In a syringe pump, a stepper motor hangs shaft down over a lead screw. One piece joins the two and passes the dosing force to a thrust bearing, so that the motor's own bearings don't carry it.

Heights are measured down from the lower face of the bearing's turning washer (5 mm bore, 11.8 mm outside):
- the fixed plate around the bearing ends 0.4 mm above this face;
- the motor shaft, 5 mm with a flat 2 mm from its axis, ends at 15.6 mm;
- the 8 mm lead screw starts at 16.6 mm, with a square end.

The screw pushes up with 120 N at worst and pulls down with 77 N when the syringe fills. The torque is 0.13 N m. Rod clamps leave 33 mm across. Tools reach it from the front only, because a rail stands behind. Make 40 a year.

Shaft and screw must share one axis, so this is a turned piece in aluminium 6061-T6, with both bores and the outside cut in one chucking.

The 8 mm bore ends in a shoulder on which the screw bottoms. The shaft stops 1 mm short of it and takes no upward thrust. At the top, a 7 mm neck, 3.6 mm long, bears on the turning washer. Its rim has π x (3.5² - 2.8²) = 14 mm², so 120 N gives 9 MPa. The neck keeps the 14 mm body 4 mm clear of the fixed plate.

The upward thrust therefore bypasses the set screws, which carry the torque and the 77 N downward pull. There are two M3 at each end, 90° apart, so that both can be turned to face the front. One bears on the shaft's flat. The 14 mm diameter leaves 3 mm of wall round the lead screw, just enough to sink an M3 x 3.

The part in CadQuery (millimetres):

```python
"""Coupler. The lead screw bottoms in its bore and the neck bears on the thrust bearing, so the dosing force passes by the set screws and the motor.
z = 0 is the coupler's lower end and z points up; the lower face of the turning washer, from which the brief measures down, is at z = 28.6."""

import cadquery as cq

LEAD_IN = 0.5
PLATE_OFF = 7
SHAFT_D = 5
COUPLER_D, COUPLER_L, COUPLER_BORE, COUPLER_UNDER, COUPLER_SETS = 14, 25, 12, -22, (6, 19)
THRUST_H = 4
THRUST_SUNK = 3.6
THRUST_UNDER = PLATE_OFF + THRUST_SUNK - THRUST_H
NECK_D, NECK_TOP, NECK_LEAD = 7, THRUST_UNDER - COUPLER_UNDER, 0.3  # a thin neck on the coupler reaches up to the thrust bearing
SCREW_D = 8
SET_D = 3

r, big, small = COUPLER_D / 2, SCREW_D / 2, SHAFT_D / 2
part = (
    cq.Workplane("XZ")
    .polyline([
        (big + LEAD_IN, 0), (r - LEAD_IN, 0), (r, LEAD_IN), (r, COUPLER_L - LEAD_IN), (r - LEAD_IN, COUPLER_L), (NECK_D / 2, COUPLER_L),
        (NECK_D / 2, NECK_TOP), (small + NECK_LEAD, NECK_TOP), (small, NECK_TOP - NECK_LEAD), (small, COUPLER_BORE), (big, COUPLER_BORE), (big, LEAD_IN),
    ])
    .close()
    .revolve(360, (0, 0, 0), (0, 1, 0))
)

# set screw holes, from the bore out to the right and to the rear
sets = [(0, z) for z in COUPLER_SETS]
right = cq.Workplane("YZ").pushPoints(sets).circle(SET_D / 2).extrude(COUPLER_D)
rear = cq.Workplane("XZ").pushPoints(sets).circle(SET_D / 2).extrude(-COUPLER_D)

result = part.cut(right).cut(rear)
```
